Four of these hold a round table level above a deck inside a drinks kiosk, and the table carries a rotating store of paper cups, about 10 kg in all. Measured up from the deck's top face, the table's underside lies at 106 mm; at each post the 2 mm deck has a 5.5 mm hole for an M5 x 10 screw from below, and the 4 mm table has a countersunk hole for an M4 x 12 screw from above, on the same axis. When the kiosk is knocked or moved, each post may see 75 N sideways at its top; the air is humid, and 800 are needed a year.

Length is what counts: four posts must agree, or the table rocks. A round bar faced at both ends gives that length directly, 106 mm, in simple lathe work.

I choose 16 mm aluminium 6061. The sideways 75 N makes 8 N m at the foot, about 20 MPa in the bar. The diameter matters more for the screw: tipping over the 7.5 mm radius that the chamfer leaves, the foot pulls on the M5 with about 1,060 N, or 75 MPa. A thinner post would raise that pull in proportion.

The foot is tapped M5 to 13 mm and the head M4 to 11 mm, both deeper than the screws reach, so neither bottoms before it clamps. Half-millimetre chamfers keep burrs off the seating faces. Anodising deals with the humid air.

CAD program (CadQuery, mm):

```python
"""Table post."""

import cadquery as cq

UP = 1
DOWN = -1
PITCH = {3: 0.5, 4: 0.7, 5: 0.8, 6: 1, 8: 1.25, 16: 2}
THICK = 4
BRIDGE = 1060
TABLE = 1170
POST_BAR = 16


def drill(z, way, d, depth):
    """A blind tapped hole on the axis from this height; it ends in the drill's point."""
    core = d - PITCH[d]
    return (
        cq.Workplane("XZ")
        .polyline([
            (0, z),
            (d / 2, z),
            (d / 2, z + way * depth),
            (core / 2, z + way * depth),
            (0, z + way * (depth + 0.3 * core)),
        ])
        .close()
        .revolve(360, (0, 0), (0, 1))
    )


length = TABLE - THICK - BRIDGE

result = (
    cq.Workplane("XY")
    .circle(POST_BAR / 2)
    .extrude(length)
    .faces("<Z or >Z")
    .edges()
    .chamfer(0.5)
    .cut(drill(0, UP, 5, 13))
    .cut(drill(length, DOWN, 4, 11))
)
```
